Each of two pistons turns a pinion between them in an air actuator; 12,000 a year. Datum: piston middle, z toward the ports.

- Bore 25 mm. Pinion axis 20 mm from piston axis: module 1.5, 16 teeth, 20°, shift 0.3, tip Ø27.9.
- Travel ±9.4 mm, plus 1.05 mm trim each way.
- The bore is open to the pinion for ±12.4 mm; no seal may cross this.
- U-cup 25 × 19 × 3.25 at each end. The port-end one goes on last, held by a 1.2 mm washer and a push-on ring for a 12 mm shaft.
- Two split guide rings, bore 22, width 2.8 mm.
- A stop screw with a 7 mm flat point meets the −z end at z −37.5.
- A 6 × 3 mm disc magnet opposite the teeth works outside switches; the piston must not disturb its field.
- 491 N drive; about 2.6 kN on the teeth in a hard stop.
- A gauge must set its angle and depth.

The switches rule out hardenable magnetic steel. Cold-drawn 303 is the compromise: flank pressure in a hard stop is about 1,100 MPa against an estimated 1,150 MPa limit, to be tested.

The piston is turned from bar, 80 mm long and 24.4 mm in diameter, so that the guide rings touch the bore and the metal does not. Seal grooves start 32.5 mm from the middle. At full trim they stay 22 mm from the pinion axis, well outside the opening. The port-end groove is open toward a 12 mm stub, so its seal slides on without stretching.

A 46 mm flat carries eight teeth. At full trim its ends still clear the pinion by 0.8 mm. A 2 mm flat on the head, level with the tooth tips, gives the gauge its angle.

The stop screw meets the floor of a 2.5 mm recess. The magnet stands in a milled pocket behind the teeth.

CAD program (CadQuery, mm):

```python
"""Rack piston. Axis along Z, the stub toward the ports at +Z, teeth on +X."""

from math import pi, radians, tan
import cadquery as cq

EDGE = 0.3
BORE_Y = 20
MODULE, TEETH, SHIFT, PRESSURE_ANGLE, BACKLASH = 1.5, 16, 0.3, 20, 0.06
RACK_GAPS = 9
PITCH_R = MODULE * TEETH / 2
RACK_PITCH = pi * MODULE
RACK_LINE = BORE_Y - PITCH_R - SHIFT * MODULE
RACK_FLAT, RACK_FLAT_L = RACK_LINE + MODULE, 46
PISTON_L, PISTON_D, PISTON_CHAMFER = 80, 24.4, 0.5
STOP_RECESS_D, STOP_RECESS_DEPTH = 12, 2.5  # its floor meets the adjusting bolt
TIMING_FLAT_L = 2  # on the head, level with the tooth tips: the setting gauge clocks the rack by it
SEAL_AT = 32.5
SEAL_GROOVE_D = 19
SEAL_GROOVE_W = 3.5
WEAR_AT, WEAR_GROOVE_D, WEAR_GROOVE_W = 27, 22, 3
STUB_D, STUB_AT, CENTRE_HOLE_D = 12, SEAL_AT + SEAL_GROOVE_W, 4
MAGNET_POCKET_L, MAGNET_POCKET_W, MAGNET_FLOOR = 9.2, 3.2, 5.5

flank = tan(radians(PRESSURE_ANGLE))
half_gap, depth = (RACK_PITCH / 2 + BACKLASH) / 2, 1.25 * MODULE

piston = (
    cq.Workplane("XY", origin=(0, 0, -PISTON_L / 2))
    .circle(PISTON_D / 2).extrude(PISTON_L / 2 + SEAL_AT)
    .faces("<Z").edges().chamfer(PISTON_CHAMFER)
    .faces(">Z").workplane().circle(SEAL_GROOVE_D / 2).extrude(SEAL_GROOVE_W)
    .faces(">Z").edges().chamfer(EDGE)
    .faces(">Z").workplane().circle(STUB_D / 2).extrude(PISTON_L / 2 - STUB_AT)
    .faces(">Z").edges().chamfer(PISTON_CHAMFER)
)

cone_h = CENTRE_HOLE_D / 2 / tan(radians(30))
centre_hole = cq.Solid.makeCone(0, CENTRE_HOLE_D / 2, cone_h, pnt=cq.Vector(0, 0, PISTON_L / 2 - cone_h))
stop_recess = (
    cq.Workplane("XY", origin=(0, 0, -PISTON_L / 2))
    .circle(STOP_RECESS_D / 2).extrude(STOP_RECESS_DEPTH)
)
piston = piston.cut(cq.Workplane(obj=centre_hole)).cut(stop_recess)

seal_groove = (
    cq.Workplane("XZ")
    .moveTo(SEAL_GROOVE_D / 2, -STUB_AT)
    .rect(PISTON_D, SEAL_GROOVE_W, centered=False)
    .revolve(360, (0, 0, 0), (0, 1, 0))
)
wear_grooves = (
    cq.Workplane("XZ")
    .pushPoints([(WEAR_GROOVE_D / 2, WEAR_AT), (WEAR_GROOVE_D / 2, -WEAR_AT - WEAR_GROOVE_W)])
    .rect(PISTON_D, WEAR_GROOVE_W, centered=False)
    .revolve(360, (0, 0, 0), (0, 1, 0))
)
piston = piston.cut(seal_groove).cut(wear_grooves)

rack_flat = (
    cq.Workplane("XZ")
    .moveTo(RACK_FLAT, -RACK_FLAT_L / 2)
    .rect(PISTON_D, RACK_FLAT_L, centered=False)
    .extrude(PISTON_D / 2, both=True)
)
timing_flat = (
    cq.Workplane("XZ")
    .moveTo(RACK_FLAT, -PISTON_L / 2)
    .rect(PISTON_D, TIMING_FLAT_L, centered=False)
    .extrude(PISTON_D / 2, both=True)
)
piston = piston.cut(rack_flat).cut(timing_flat)

gap = (
    cq.Workplane("XZ")
    .polyline([
        (RACK_LINE - depth, depth * flank - half_gap),
        (RACK_FLAT, -half_gap - MODULE * flank),
        (RACK_FLAT, half_gap + MODULE * flank),
        (RACK_LINE - depth, half_gap - depth * flank),
    ])
    .close()
    .extrude(PISTON_D / 2, both=True)
)
for i in range(RACK_GAPS):
    piston = piston.cut(gap.translate((0, 0, (i - (RACK_GAPS - 1) / 2) * RACK_PITCH)))

magnet_pocket = (
    cq.Workplane("YZ", origin=(-MAGNET_FLOOR, 0, 0))
    .slot2D(MAGNET_POCKET_L, MAGNET_POCKET_W)
    .extrude(-PISTON_D / 2)
)

result = piston.cut(magnet_pocket)
```
